On top of a robot's square column this part carries the lift's worm gearbox. Measure x sideways from the chain's plane and y backwards from the robot's turning axis. The column's bore spans x ±117 and y -157 to 77 mm. Its head flange spans x ±160 and y -222 to 90, with 11 mm holes at x ±146 and y -209, -73.5 and 62. The gearbox is 112 mm wide; its four feet, 10 mm thick, have 11 mm holes at x 35 and 125, y -176 and -56. Two chain strands, 23 x 16 mm, pass at x 0, y -180 and -52. They pull with 2.5 and 0.6 kN; in a jam the front one pulls 6 kN more than the rear. A fitter must reach the chain's end inside the column by hand. Sixty a year, in a dusty hall.

The gearbox has to be bolted from above, since three of its feet stand over the column's wall or flange, where no nut can be reached. So the plate itself holds the threads, and that sets its thickness: 10 mm of S235 gives M10 screws 8 mm of thread without touching the flange below.

In a jam the chain tips the box and tries to turn it: 6 kN × 64 mm over feet 120 mm apart is 3.2 kN, and the overhung pull adds about 1.9 kN. Shared by two screws each time, that is some 2.5 kN a screw, far below what the thread holds.

The outline follows the flange, 320 x 312 mm. Two 32 x 26 mm slots leave about 5 mm round each chain strand. The hand hole is 130 x 96 mm, or 131 x 97 over its chamfers, inside the column's bore and 8.5 mm clear of the gearbox, with four M5 threads round it for a cover.

Everything is flat, so one laser cut makes the form. The rim and the hand hole are chamfered by 0.5 mm all round, on both faces, then the plate is tapped and powder coated. The hole needs its chamfers because plain laser-cut edges are sharp and can cut the fitter's hand or wrist.

CAD program (FreeCAD, mm):

```python
"""Cap plate."""

import FreeCAD as App
import Part
from FreeCAD import Vector
from math import pi, sin

CLEAR = {3: 3.4, 4: 4.5, 5: 5.5, 6: 6.6, 8: 9, 10: 11, 12: 13.5, 16: 17.5}
PLATE_BREAK = 0.5


def grid(x, y, cx=0, cy=0):
    """The four corners at plus and minus x and y about a centre."""
    return [(cx + i * x, cy + j * y) for i in (-1, 1) for j in (-1, 1)]


CAP_W = 320
CAP_FRONT = -222
CAP_BACK = 90
CAP_T = 10
CAP_BOLT_X, CAP_BOLT_Y = 146, (-209, 62)
CAP_BOLTS = [(s * CAP_BOLT_X, y) for s in (-1, 1) for y in CAP_BOLT_Y]
HEAD_SCREWS = [(s * CAP_BOLT_X, sum(CAP_BOLT_Y) / 2) for s in (-1, 1)]
HAND_HOLE = (130, 96)
HAND_HOLE_AT = (-50, 27)
HAND_SCREWS = grid(74, 35, *HAND_HOLE_AT)
WORM_X = 80
WORM_Y = -116
WORM_FEET = grid(45, 60)
CHAIN_PITCH = 19.05
SPROCKET_TEETH = 21
SPROCKET_R = CHAIN_PITCH / 2 / sin(pi / SPROCKET_TEETH)
CHAIN_FRONT, CHAIN_BACK = WORM_Y - round(SPROCKET_R), WORM_Y + round(SPROCKET_R)
CHAIN_SLOT = (32, 26)


def rounded_block(width, depth, radius, x, y):
    """A block as thick as the plate, centred on x and y, with rounded upright edges."""
    block = Part.makeBox(width, depth, CAP_T, Vector(x - width / 2, y - depth / 2, 0))
    return block.makeFillet(radius, [e for e in block.Edges if e.BoundBox.ZLength > CAP_T / 2])


def cylinders(points, diameter):
    return [Part.makeCylinder(diameter / 2, CAP_T, Vector(x, y, 0)) for x, y in points]


CAP_SCREWS = [(x + WORM_X, y + WORM_Y) for x, y in WORM_FEET]

plate = rounded_block(CAP_W, CAP_BACK - CAP_FRONT, 8, 0, (CAP_FRONT + CAP_BACK) / 2)
plate = plate.cut(rounded_block(*HAND_HOLE, 20, *HAND_HOLE_AT))

# Chamfer the outline and the hand hole on both faces, before the other openings are cut
plate = plate.makeChamfer(PLATE_BREAK, [e for e in plate.Edges if e.BoundBox.ZLength < CAP_T / 2])

openings = [rounded_block(*CHAIN_SLOT, 5, 0, y) for y in (CHAIN_FRONT, CHAIN_BACK)]
openings += cylinders(CAP_BOLTS, CLEAR[10])
openings += cylinders(CAP_SCREWS + HEAD_SCREWS, 10)
openings += cylinders(HAND_SCREWS, 5)

result = plate.cut(openings)
Part.show(result)
```
